A robot's lidar looks out through a slot round its base. This cover is the slot's ceiling and closes the side up to the cover above. Heights count from the floor; x and y from the base's centre, with the front at y = -274.

- Above: a cover with a 460 x 548 mm outline, 90 mm corners, from 346 up.
- Below: a core whose flat top lies at 306. Its outline, at its foot 40 mm lower, is a wedge with corners at (±30, -174), (±200, -4) and (±200, 250). Cables pass through it, 28 mm inside that outline. M4 screws stand at (±80, -98), (±186, 30) and (±140, 232).
- The lidar's head reaches up to 303 at (0, -215).
- A sensor bar hangs inside the front on M3 screws at x = ±108, height 333. Its two beams slope 26° down to the front, cross height 306 at (±108, -253), and need 10 mm clear.
- No finger may get in from the slot.
- 150 a year.

The part is a shallow tray, and the lidar's head leaves it only 3 mm to sag. I thermoform it in one piece from 4 mm ABS sheet and rout the floor afterwards. The tray has 1.3 times the area of the sheet that it is drawn from, so it comes out 4 / 1.3 = 3.1 mm thick on average, near the 3 mm drawn; 3 mm sheet would leave only 2.3 mm.

The floor lies on the core at 306 and overhangs it by about 100 mm at the middle of the front, and by about 175 mm at the front corners. The wall stands up to 345.5 all round and stiffens that overhang; it leaves a 0.5 mm seam under the upper cover. It has 1° of draft and a 6 mm round below, so it leaves the tool and its visible edge is soft.

The floor is open over the core's cable way, inside a 28 mm rim that takes the six M4 screws.

The openings for the beams are 11 mm wide, too narrow for a finger. They are 34 mm long, because a beam at 26° sees only 34 × sin 26° - 3 × cos 26° = 12.2 mm of that. Two 3.4 mm holes in the front wall hold the sensor bar.

The model, in FreeCAD:

```python
"""Black band."""

import math
import FreeCAD as App
import Part
from FreeCAD import Vector

SIDES = (1, -1)
CLEAR = {3: 3.4, 4: 4.5, 5: 5.5, 6: 6.6}  # clearance holes, ISO 273
SHELL_W, SHELL_L, SHELL_R = 460, 548, 90
WALL = 3
SEAM = 0.5
SLOT_TOP = 306
FLOOR_EDGE_R = 6
COVER_Z = 346
DRAFT = 1
CORE_NOSE, CORE_HALF, CORE_REAR, CORE_R = (30, -174), 200, 250, 40  # a wedge in the lidar's blind quarter
CORE_RIM = 28
PILLARS = [(s * x, y) for x, y in ((80, -98), (186, 30), (140, 232)) for s in SIDES]
BAND_HOLE_X, BAND_HOLE_Z = 108, 333  # two screws, which hold the drop sensors' bar
DROP_OPENING = (11, 34)
DROP_OPENING_Y = -248


def tan(degrees):
    return math.tan(math.radians(degrees))


def rounded_rectangle(width, length, radius, center):
    """A level wire around its center."""
    x, y = width / 2 - radius, length / 2 - radius
    corners = [(x, y), (-x, y), (-x, -y), (x, -y)]
    arcs = [
        Part.makeCircle(radius, center + Vector(cx, cy, 0), Vector(0, 0, 1), 90 * i, 90 * (i + 1))
        for i, (cx, cy) in enumerate(corners)
    ]
    edges = []
    for i, arc in enumerate(arcs):
        edges += [Part.makeLine(arcs[i - 1].Vertexes[-1].Point, arc.Vertexes[0].Point), arc]
    return Part.Wire(edges)


def plan(inset, z):
    """The base's outline at that height, so far inside its shell."""
    return rounded_rectangle(SHELL_W - 2 * inset, SHELL_L - 2 * inset, SHELL_R - inset, Vector(0, 0, z))


def core_form(inset, z, height):
    """The wedge that joins the base's two storeys across the lidar slot."""
    nose_x, nose_y = CORE_NOSE
    half = [(nose_x, nose_y), (CORE_HALF, nose_y + CORE_HALF - nose_x), (CORE_HALF, CORE_REAR)]
    points = [Vector(x, y, z) for x, y in half + [(-x, y) for x, y in reversed(half)]]
    outline = Part.Face(Part.makePolygon(points + points[:1]))
    if inset:
        outline = outline.makeOffset2D(-inset, 2)
    body = outline.extrude(Vector(0, 0, height))
    uprights = [e for e in body.Edges if abs(e.Vertexes[0].Z - e.Vertexes[-1].Z) > height / 2]
    return body.makeFillet(max(CORE_R - inset, 10), uprights)


def level(shape, z):
    """The edges that lie at that height."""
    return [e for e in shape.Edges if all(abs(v.Z - z) < 0.01 for v in e.Vertexes)]


DROP_BAR = App.Placement(
    Vector(0, (COVER_Z - SEAM - BAND_HOLE_Z) * tan(DRAFT) + WALL - SHELL_L / 2, BAND_HOLE_Z),
    App.Rotation(Vector(1, 0, 0), DRAFT),
)  # on the inside of the band's front


def band_form(inset, past=0):
    """The black band as a solid, so far inside its skin."""
    top = COVER_Z - SEAM + past
    floor = SLOT_TOP + inset
    top_inset = inset - past * tan(DRAFT)
    floor_inset = top_inset + (top - floor) * tan(DRAFT)
    body = Part.makeLoft([plan(floor_inset, floor), plan(top_inset, top)], True, True)
    return body.makeFillet(FLOOR_EDGE_R - inset, level(body, floor))


def core_openings():
    openings = [core_form(CORE_RIM, SLOT_TOP, WALL)]
    for x, y in PILLARS:
        openings.append(Part.makeCylinder(CLEAR[4] / 2, WALL, Vector(x, y, SLOT_TOP)))
    return openings


def drop_openings():
    openings = []
    for s in SIDES:
        outline = rounded_rectangle(*DROP_OPENING, 5, Vector(s * BAND_HOLE_X, DROP_OPENING_Y, SLOT_TOP))
        openings.append(Part.Face(outline).extrude(Vector(0, 0, WALL)))
    return openings


def band_holes():
    holes = []
    for s in SIDES:
        place = DROP_BAR * App.Placement(Vector(s * BAND_HOLE_X, WALL, 0), App.Rotation(Vector(1, 0, 0), 90))
        holes.append(Part.makeCylinder(CLEAR[3] / 2, 4 * WALL).transformed(place.toMatrix()))
    return holes


band = band_form(0).cut(band_form(WALL, past=1))
for opening in core_openings() + drop_openings() + band_holes():
    band = band.cut(opening)

result = band
Part.show(result)
```
